Design the push key for the front panel of a motor drive in a wet, dusty hall; each panel has five, in green, red and grey, so 10,000 are needed a year. The key slides in a 12 x 11 mm hole with 1.2 mm corners through a 1.75 mm plastic wall, must not fall out forward, and has neighbours 14 mm away in its row and a second row 13 mm away. Behind it a silicone dome with a flat 6 mm face, 0.7 mm behind the wall when free, should be pressed in by 0.3 mm at rest and a further 0.8 mm by a finger, at about 2 N.

A finger's 2 N asks little of the key, so guidance and retention shape it. The body is 11.6 x 10.6 mm, which leaves 0.2 mm a side in the hole. A flange of 13.4 x 12.4 mm laps the hole's edge by 0.7 mm all round and keeps the key in. It cannot grow much: neighbouring flanges are already only 0.6 mm apart.

The flange is 1 mm thick. Its flat back therefore holds the dome 0.3 mm in, which takes up the play and keeps the key forward. The body rises 2.5 mm above the flange, 0.75 mm out of the wall, so a key pressed by 0.8 mm ends practically flush and the finger can follow it. The top edges are rounded by 0.4 mm for the fingertip.

One injection mould serves all three colours in flame-retardant PC-ABS. The body has 1 degree of draft, and the gate is in the flange, where the wall hides its mark.

The part in CadQuery (millimetres):

```python
"""Key."""

import cadquery as cq

DEPTH = 313.5
BEZEL_FACE = 313
BEZEL_WALL = 2  # 1.75 at the keys, where the bezel's face is sunk by 0.25
KEY = (11.6, 10.6)
KEY_FLANGE = 1
KEY_FOOT = BEZEL_FACE - BEZEL_WALL - KEY_FLANGE


def patch(size, radius):
    """A rounded rectangle."""
    return cq.Sketch().rect(*size).vertices().fillet(radius)


def grown(size, margin):
    return (size[0] + 2 * margin, size[1] + 2 * margin)


def make_key():
    """Its flange lies behind the wall and keeps it from falling out."""
    flange = cq.Workplane("XY").placeSketch(patch(grown(KEY, 0.9), 1)).extrude(KEY_FLANGE)
    cap = (
        cq.Workplane("XY", origin=(0, 0, KEY_FLANGE))
        .placeSketch(patch(KEY, 1))
        .extrude(DEPTH - KEY_FOOT - KEY_FLANGE, taper=1)
    )
    return flange.union(cap).faces(">Z").edges().fillet(0.4)


result = make_key()
```
